An underwater vehicle is drawn up into its dock by a 4 mm tether, and this piece guides both. It hangs under a bracket 1.9 mm thick that has a 32.3 mm hole and four M3 clearance holes on a 60 mm circle. Above the bracket a latch block fits round it with a 32.3 mm bore, up to 14.3 mm over the bracket's underside. A cone 26 mm across, on the vehicle's stem, has to pass upward through it. The tether may lead off in any direction, from straight down to level, and pull with 190 N while it runs. All of this happens in sea water, often with sand about. We need twenty a year.

The tether rubs here under load, so the piece is acetal, which is slippery, doesn't corrode and turns to a smooth surface. It is round throughout apart from four screw holes.

The throat is 27 mm, which gives the 26 mm cone 0.5 mm all round. Below it the mouth flares on a 15 mm radius through a full quarter circle. A tether that leads off level therefore still lies on a curve and never on an edge.

A 32 mm neck rises 14 mm through the bracket and into the latch block. It takes side pull on its rim and lines the two up, so the screws only hold the piece up.

The flange is 69 mm across and 15 mm deep. Its M3 threads are 9 mm deep for screws that reach 8 mm in, and their core holes stop 4.5 mm above the flange's lower face.

CAD program (CadQuery, mm):

```python
"""Funnel. The fairlead: it hangs under the bracket, and the tether runs on its bell mouth at any lead up to level."""

import math
import cadquery as cq

PITCH = {3: 0.5, 4: 0.7, 5: 0.8, 6: 1, 8: 1.25, 10: 1.5}  # ISO 261 coarse
FUNNEL_FLANGE, FUNNEL_FLARE, FUNNEL_BORE, FUNNEL_NECK, FUNNEL_H, FUNNEL_BOLT, FUNNEL_THREAD = 69, 15, 27, 32, 14, 30, 9


def tapped(m, places, depth):
    """A blind thread, with its core hole three pitches deeper."""
    thread = places.circle(m / 2).extrude(-depth)
    core = places.circle((m - PITCH[m]) / 2).extrude(-(depth + 3 * PITCH[m]), combine=False)
    return thread.union(core)


FUNNEL_SCREWS = cq.Workplane("XY").polarArray(FUNNEL_BOLT, 45, 360, 4)
FUNNEL_OUTSIDE = [(FUNNEL_NECK / 2 - 0.5, FUNNEL_H), (FUNNEL_NECK / 2, FUNNEL_H - 1), (FUNNEL_NECK / 2, 0), (FUNNEL_FLANGE / 2, 0), (FUNNEL_FLANGE / 2, -FUNNEL_FLARE)]

throat, mouth = FUNNEL_BORE / 2, FUNNEL_BORE / 2 + FUNNEL_FLARE
flare_mid = FUNNEL_FLARE * math.sqrt(0.5)
funnel = (
    cq.Workplane("XZ")
    .moveTo(throat, 0)
    .lineTo(throat, FUNNEL_H)
    .polyline(FUNNEL_OUTSIDE, includeCurrent=True)
    .lineTo(mouth, -FUNNEL_FLARE)
    .threePointArc((mouth - flare_mid, -flare_mid), (throat, 0))
    .close()
    .revolve(360, (0, 0, 0), (0, 1, 0))
    .cut(tapped(3, FUNNEL_SCREWS, FUNNEL_THREAD))
)

result = funnel
```
